One of three jaws, 120° apart, that grip work in a 100 mm chuck. Datum: the chuck's back, z = 0; x runs outward from its axis, with the jaws shut.

- Its slot is 15 mm wide. From z = 42 to 50.5, ribs narrow it to 9.5 mm and must carry the tipping load. The chuck's face is at z = 55.
- A scroll drives it from behind: spiral lead 6 mm, grooves 3 mm wide, from z = 35.5 to 38.45, between radii 20 and 34.8. Shut, the grooves' middles cross this slot at x = 20.5, 26.5 and 32.5.
- The chuck gives 22 mm of travel.
- The spiral meets each slot 2 mm further out than the last, so the jaws are not interchangeable. Jaws and slots are stamped 1 to 3, counter-clockwise on the face; this is jaw 1.
- Grip outside diameters of 2 to 40 mm and bores of 32 to 80 mm.
- Force: up to 4.5 kN, at times on a single driving tooth.
- Greased guides, dust, frequent changes of work.
- 400 of this jaw a year.

Two ranges from one travel call for steps. The nose stops 0.75 mm from the axis, so outside grips run from 1.5 to 45 mm. Round outer faces at radii 14 and 29.5 cover bores of 28 to 72 and 59 to 103 mm. Small grooves across the gripping faces help them bite.

The nose is pointed at 120°, so three jaws can meet. Grooves in both sides leave an 8 mm web between the slot's ribs, with 0.05 mm of play in height.

Seven teeth sit 6 mm apart, the first at x = 2.5, which puts them in the spiral's grooves. A groove's curvature changes with its radius. The tooth is therefore rounder outside (R19) and flatter inside (R36) than any turn it meets. One tooth, 2.5 mm thick on average, sees 6 x 4,500 x 1.5 / (15 x 2.5²) = 430 MPa at its root. That suits 16MnCr5, milled from bar, case-hardened and ground. The model leaves out the jaw's number: a 1 must be stamped on it before hardening.

The model, in CadQuery:

```python
"""First jaw. In the chuck's coordinates, shut."""

from math import pi, tan
import cadquery as cq

EDGE = 0.5  # the usual chamfer
GUIDE_W = 15
RIB_BOTTOM = 42
RIB_TOP = 50.5
GUIDE_PLAY = 0.05
CAVITY_TOP = 38.5
LEAD = 6
SPIRAL_START = 20
SCROLL_TURN = 120  # where the scroll stands when the jaws are shut
JAW_STEPS = [(14, 75), (29.5, 68.5), (43.5, 61)]  # radius and top of each step, jaws shut
JAW_NOSE, JAW_WEB, SERRATION_W, SERRATION_DEPTH, SERRATION_DROPS = 0.75, 8, 1.5, 0.6, (3, 6)
NOSE_GROOVES = (58, 63.5, 69)  # across the gripping face
JAW_TOOTH, TOOTH_CONVEX, TOOTH_CONCAVE, TOOTH_H = 2.75, 19, 36, 2.8
JAW_W = GUIDE_W - GUIDE_PLAY
JAW_SOLE = CAVITY_TOP + 0.2
TOOTH_Y = LEAD / 2 / pi  # the spiral's centres of curvature lie this far beside a jaw's middle


def jaw_teeth(number):
    """The middle of each tooth. They begin at 2.5, 4.5 and 6.5, so the jaws meet centrally when they are fed in as 1, 2, 3."""
    first = (SPIRAL_START - LEAD / 12 + LEAD / 2 - LEAD * SCROLL_TURN / 360) % LEAD + (number - 1) * LEAD / 3
    return [x for k in range(8) if (x := first + k * LEAD) < JAW_STEPS[-1][0] - JAW_TOOTH / 2]


def serrations():
    """Radius of the step, and height of each groove's lower edge."""
    return [(r, top - drop) for r, top in JAW_STEPS[:2] for drop in SERRATION_DROPS]


def jaw_outline():
    """Seen from the front; the noses of three jaws meet at 120 degrees."""
    nose, side, end = JAW_NOSE, JAW_W / 2, JAW_STEPS[-1][0]
    half = [(nose, nose * tan(pi / 3)), (side / tan(pi / 3), side), (end, side)]
    return [(x, -y) for x, y in half] + half[::-1]


def jaw_tooth():
    """Curved more than the spiral's innermost turn outside, and less than its outermost turn inside."""
    base = cq.Workplane("XY", origin=(0, 0, JAW_SOLE - TOOTH_H))
    convex = base.moveTo(JAW_TOOTH / 2 - TOOTH_CONVEX, TOOTH_Y).circle(TOOTH_CONVEX).extrude(TOOTH_H)
    concave = base.moveTo(-JAW_TOOTH / 2 - TOOTH_CONCAVE, TOOTH_Y).circle(TOOTH_CONCAVE).extrude(TOOTH_H)
    return convex.cut(concave)


number = 1

end, top = JAW_STEPS[-1][0], JAW_STEPS[0][1]
jaw = cq.Workplane("XY", origin=(0, 0, JAW_SOLE)).polyline(jaw_outline()).close().extrude(top - JAW_SOLE)
for (r, _), (_, tread) in zip(JAW_STEPS, JAW_STEPS[1:]):
    jaw = jaw.cut(cq.Workplane("XY", origin=(0, 0, tread)).circle(2 * end).circle(r).extrude(top))
for r, tread in JAW_STEPS:  # sides and front of each tread
    jaw = (
        jaw.edges()
        .filter(lambda e: abs(e.Center().z - tread) < 1e-4 and e.BoundingBox().xmax > r - 3)
        .chamfer(EDGE)
    )
for r, z in serrations():
    jaw = jaw.cut(
        cq.Workplane("XY", origin=(0, 0, z)).circle(r + 1).circle(r - SERRATION_DEPTH).extrude(SERRATION_W)
    )
jaw = jaw.cut(
    cq.Workplane("XY")
    .pushPoints([(JAW_NOSE, 0, z) for z in NOSE_GROOVES])
    .box(2 * SERRATION_DEPTH, JAW_W, SERRATION_W, centered=(True, True, False))
)
jaw = jaw.cut(
    cq.Workplane("XY", origin=(0, 0, (RIB_BOTTOM + RIB_TOP) / 2))
    .pushPoints([(end / 2, y * (JAW_WEB + JAW_W) / 2) for y in (-1, 1)])
    .box(end, JAW_W, RIB_TOP - RIB_BOTTOM + GUIDE_PLAY)
)
tooth_space = (
    cq.Workplane("XY", origin=(0, 0, JAW_SOLE - TOOTH_H)).polyline(jaw_outline()).close().extrude(TOOTH_H)
)
for x in jaw_teeth(number):
    jaw = jaw.union(jaw_tooth().translate((x, 0, 0)).intersect(tooth_space))

result = jaw
```
